- Covers and guides the cables on the side of a robot's column, and must open along its whole length for service.
- Datum: the floor and the column's front face. The side wall is flat, 8 mm steel, from 373 to 2,750 mm high; a collar stands 20 mm proud above that.
- Sixteen lines, a bundle of 32 mm, come out of the column through a slot 40 wide and 100 high. Its centre is 185 mm behind the front face and 1,480 mm high.
- Four lines leave at the foot and three at the top. Nine leave towards the front, between 1,640 and 1,730 mm high.
- Thickest line: 11 mm. The lines must be held against sliding down.
- Room: from 158 mm behind the front face to 280 mm.
- Dusty hall, no load but the cables. Needed: 60 a year.

Stock PVC trunking with a snap-on lid meets this without tooling. A 50 × 39 mm profile with 2 mm walls is 46 × 37 mm inside, so the 32 mm bundle can enter from the back and turn up or down. Shallow grooves outside the open edges hold the lid.

It is sawn to 2,268 mm and runs from 420 to 2,688 mm above the floor. That leaves 62 mm under the collar for the lines that leave at the top.

Two openings are routed. The back has a 40 × 100 mm slot that matches the column's, 1,060 mm from the lower end. The side towards the front has a 28 × 72 mm window, centred 1,265 mm up, for the nine lines.

Six 5.5 mm holes, 430 mm apart, take the screws to the column. They sit 7 mm off the middle, so each screw can also hold a cable clip beside it.

CAD program (OpenSCAD, mm):

```openscad
// Duct. z = 0 is its lower end, 420 mm above the floor; y = 0 is its back, on the column's side wall.
// x = 0 is its middle, 185 mm behind the column's front face, and +X points to the front.

$fn = 96;
eps = 0.01;

CLEAR_5 = 5.5;

DUCT_W = 50;
DUCT_H = 39;
DUCT_T = 2;
DUCT_X = -5;
DUCT_Z = 420;
DUCT_L = 2268;
DUCT_SCREWS = [for (k = [0:5]) 59 + 430 * k];
DUCT_SCREW_X = -12;
LOOM_SLOT = [40, 100];
LOOM_SLOT_R = 15;
LOOM_SLOT_Z = 1480;
DUCT_EXIT = [28, 72];
DUCT_EXIT_R = 8;
DUCT_EXIT_Z = 1685;
LID_LEG = 7;
BARB = 0.6;

w = DUCT_W / 2;
groove = DUCT_H - LID_LEG + 2.5;
side = [
    [w, 0], [w, groove - 3], [w - BARB, groove - 3], [w - BARB, groove],
    [w, groove], [w, DUCT_H], [w - DUCT_T, DUCT_H], [w - DUCT_T, DUCT_T]
];

module rounded_rectangle(size, r) {
    offset(r = r)
        square([size[0] - 2 * r, size[1] - 2 * r], center = true);
}

module profile() {
    polygon(concat(
        side,
        [for (i = [len(side) - 1:-1:0]) [-side[i][0], side[i][1]]]
    ));
}

module duct_exit() {
    translate([w - DUCT_T - eps, DUCT_T + 1 + DUCT_EXIT[0] / 2, DUCT_EXIT_Z - DUCT_Z])
        rotate([90, 0, 90])
            linear_extrude(height = DUCT_T + 2 * eps)
                rounded_rectangle(DUCT_EXIT, DUCT_EXIT_R);
}

module loom_slot() {
    translate([0, -eps, LOOM_SLOT_Z - DUCT_Z])
        rotate([-90, 0, 0])
            linear_extrude(height = DUCT_T + 2 * eps)
                rounded_rectangle(LOOM_SLOT, LOOM_SLOT_R);
}

module screw_holes() {
    for (z = DUCT_SCREWS)
        translate([DUCT_X - DUCT_SCREW_X, -eps, z])
            rotate([-90, 0, 0])
                cylinder(d = CLEAR_5, h = DUCT_T + 2 * eps);
}

difference() {
    linear_extrude(height = DUCT_L)
        profile();
    duct_exit();
    loom_slot();
    screw_holes();
}
```
